- Holds one side of a rope sheave on top of a trolley; two cheeks make a pair. The rope lifts a spray boom.
- Datum: the sheave's axis, in its middle plane.
- Sheave: 88 mm in diameter, for 4 mm rope, on an M8 bolt.
- A 12 mm bush on a second M8 bolt, 36 mm outward and 36 mm up, keeps the rope in its groove.
- The cheek stands on a 40 mm square tube whose top is 68 mm below the axis. The flat of that tube begins 29 mm from the middle plane.
- Rope pull: 385 N, or 770 N if the other rope is slack. The pin then takes up to 1,540 N, shared by two cheeks, with up to 285 N of it sideways.
- Wet, salty air. 600 pieces a year.

A flat plate on edge is enough, since the load lies in its plane. I cut it by laser from 4 mm S235 and weld it to the tube, and the whole trolley is then galvanised.

The worst pin load on one cheek is 770 N. Over an 8 mm bolt and 4 mm of plate that is 24 MPa of bearing pressure. The sideways share, 143 N at 68 mm, makes 9.7 N m at the foot. The foot is 56 mm long, so the bending stress is under 5 MPa.

Above the axis the outline leans outward to reach the second bolt. There the 12 mm bush stands 1 mm off the sheave's rim, and a 4 mm rope can't pass. Both holes are 9 mm, for M8. The corners are rounded by 10 to 20 mm, except at the foot, which stays square for its weld.

CAD program (build123d, mm):

```python
"""Sheave cheek."""

from functools import cache
from build123d import *

CORNER = 4
PLATE = 4
CLEAR = {4: 4.5, 6: 6.6, 8: 9, 10: 11, 12: 13.5}  # clearance holes
SLEEVE = 50
SHEAVE_D = 88
SHEAVE_Z = 2738
CHEEK_GAP = SLEEVE + 2 * CORNER
SHEAVE_BUSH = (12, 1.5, CHEEK_GAP - 0.3)
KEEPER = Vector(1, 1).normalized() * ((SHEAVE_D + SHEAVE_BUSH[0]) / 2 + 1)  # a second bush keeps the rope in its groove
CROSS = 40
CROSS_Z = 2650
DECK_Z = CROSS_Z + CROSS / 2
Z = Vector(0, 0, 1)
O = Vector(0, 0, 0)
CUT = Mode.SUBTRACT


def rod(a, b, d, mode=Mode.ADD):
    """A cylinder from a to b."""
    a, b = Vector(a), Vector(b)
    with Locations(Plane(a, z_dir=b - a)):
        Cylinder(d / 2, (b - a).length, align=(Align.CENTER, Align.CENTER, Align.MIN), mode=mode)


def outline(corners, plane=Plane.XY):
    """A closed sketch through corners (u, v) or (u, v, radius)."""
    with BuildSketch(plane) as shape:
        Polygon(*[c[:2] for c in corners], align=None)
        for c in corners:
            if len(c) > 2:
                fillet(shape.vertices().sort_by_distance((c[0], c[1], 0))[0], c[2])
    return shape.sketch


def through(at, way, d, reach=60):
    """A hole through whatever lies within reach of the point."""
    rod(Vector(at) - Vector(way) * reach, Vector(at) + Vector(way) * reach, d, CUT)


@cache
def make_sheave_cheek():
    """In the flat, about the sheave's axis, x outward and y up. z = 0 is a face of the plate, not the sheave's middle plane, from which the inner face stands 29 away; each cheek of a pair has its own square tube."""
    foot = DECK_Z - SHEAVE_Z
    with BuildPart() as cheek:
        extrude(outline([(-28, foot), (28, foot), (28, 0, 20), (KEEPER.X + 13, KEEPER.Y - 10, 10), (KEEPER.X + 13, KEEPER.Y + 13, 11), (KEEPER.X - 10, KEEPER.Y + 13, 10), (-16, 8, 14)]), PLATE)
        for at in (O, KEEPER):
            through(at, Z, CLEAR[8])
    return cheek.part


result = make_sheave_cheek()
```
